Sixty times a year we need a support for the upper run of a sloping cleated belt that lifts bottles between two 70 mm rollers, 925 mm apart, the lower of which can move 10 mm either way; up to 200 N may rest on the belt, and the area is wiped down. Ribs under the belt's edges run 629 mm apart, and the support must stay between them, level with the tops of the rollers, while the returning run passes 70 mm below. It is carried by three 16 mm round posts on each side, welded to it by their ends and centred 24 mm below the sliding surface, at 187.5, 457.5 and 727.5 mm from the upper roller's axis.

The bed is a channel folded from 3 mm stainless sheet. Its top is 626 mm wide, which leaves 1.5 mm to each belt rib, and the rounded bends keep sharp edges away from them.

It is 825 mm long and starts 45 mm from the upper axis. That leaves 10 mm to the upper roller, and at least 10 mm to the lower one when it is moved fully inward.

The side flanges are 38 mm deep. A 16 mm post centred 24 mm down ends at 32 mm, so its whole end meets flat metal. The flanges still stay well above the returning belt.

With 200 N spread along the middle, the 626 mm span sees 200 x 626 / 4 / 1,237 = 25 MPa. Laser cutting and two folds make it without a special tool.

CAD program (CadQuery, mm):

```python
"""Slide bed. It lies between the belt's V-guides.

Y = 0 is its upper end, 45 mm from the upper roller's axis, and Y runs down toward the lower roller. Z = 0 is the sliding surface.
"""

import cadquery as cq

ROLLER_L = 628
BED_T = 3
BED_L = 825
BED_W = ROLLER_L - 2
BEND_R = 4  # inside radius


def channel(width, length, flange):
    bend = BEND_R + BED_T
    body = (
        cq.Workplane("XZ")
        .moveTo(0, -flange)
        .lineTo(0, -bend)
        .tangentArcPoint((bend, 0), relative=False)
        .lineTo(width - bend, 0)
        .tangentArcPoint((width, -bend), relative=False)
        .lineTo(width, -flange)
        .lineTo(width - BED_T, -flange)
        .lineTo(width - BED_T, -bend)
        .tangentArcPoint((width - bend, -BED_T), relative=False)
        .lineTo(bend, -BED_T)
        .tangentArcPoint((BED_T, -bend), relative=False)
        .lineTo(BED_T, -flange)
        .close()
        .extrude(-length)
    )
    corners = (
        cq.Workplane("YZ")
        .polyline([(length, -4 * BED_T), (length - flange, -flange), (length, -flange)])
        .close()
        .extrude(width)
    )
    return body.cut(corners)


result = channel(BED_W, BED_L, 38)
```
